- Four finger knuckles of a prosthetic hand turn on one common pattern of shaft.
- Datum: one end face of the shaft, flush with the outside of a fork cheek.
- Cheeks: 2.5 mm thick, with greased bronze bushes of 4 mm bore. The first starts at 0. The far one ends at 15.2 mm on three fingers; on the index its bush ends at about 14 mm.
- The finger's root is bored 4 mm, starts at 3.1 mm and must turn with the shaft. An M2 set screw in it stands over the shaft at 5.6 mm.
- Worst load: 300 N at each bush, with 1.6 mm between the middle of the bush and the finger's root.
- Assembly: pushed in from the side, through both bushes.
- 400 a year are needed.

With 300 N acting 1.6 mm from the finger's root, the shaft bends with 480 N mm. At 3.97 mm diameter its modulus is 6.1 mm³, so the stress is about 79 MPa. Strength is no problem; wear in the bushes is, so I take 42CrMo4, turned, hardened and ground.

3.97 mm gives 0.03 mm of clearance in the 4 mm bores. One length of 15.2 mm serves all four knuckles. It ends flush in the wider forks and runs about a millimetre past the index's far bush, which costs nothing and saves a second part.

A flat from 4.1 to 7.1 mm, only 0.3 mm deep, lies under the set screw. It makes the shaft turn with the finger, keeps it from creeping sideways, and keeps the screw's burr below the round so that the shaft can be drawn out again. Chamfers of 0.3 mm lead both ends through the bushes.

The model, in FreeCAD:

```python
"""Knuckle shaft."""

import FreeCAD as App
import Part
from FreeCAD import Vector

SPUR_FACE = 4
CORE_WIDTH = 5
CHEEK = 2.5
SIDE_PLAY = 0.1
PIVOT_D, PIVOT_FLAT = 4, 1.7
RUNNING_FIT = 0.03
LEAD_IN = 0.3
BUSH_RIM = 0.5


def slot():
    """The faces of a knuckle's cheeks."""
    near = CORE_WIDTH / 2 + SIDE_PLAY + BUSH_RIM
    return -near, near + SPUR_FACE


def block(xs, ys, zs):
    return Part.makeBox(xs[1] - xs[0], ys[1] - ys[0], zs[1] - zs[0], Vector(xs[0], ys[0], zs[0]))


def turned(*points):
    """A solid turned about z from radii and heights."""
    profile = [Vector(0, r, z) for r, z in points]
    face = Part.Face(Part.makePolygon(profile + profile[:1]))
    return face.revolve(Vector(0, 0, 0), Vector(0, 0, 1), 360)


def seat_flat(middle):
    return middle - 1.5, middle + 1.5, PIVOT_FLAT


length = slot()[1] - slot()[0] + 2 * CHEEK
flat = seat_flat(CHEEK - slot()[0])  # from, to and height
radius = (PIVOT_D - RUNNING_FIT) / 2

shaft = turned((0, 0), (radius - LEAD_IN, 0), (radius, LEAD_IN), (radius, length - LEAD_IN), (radius - LEAD_IN, length), (0, length))
shaft = shaft.cut(block((flat[2], 4), (-4, 4), flat[:2]))

result = shaft
Part.show(result)
```
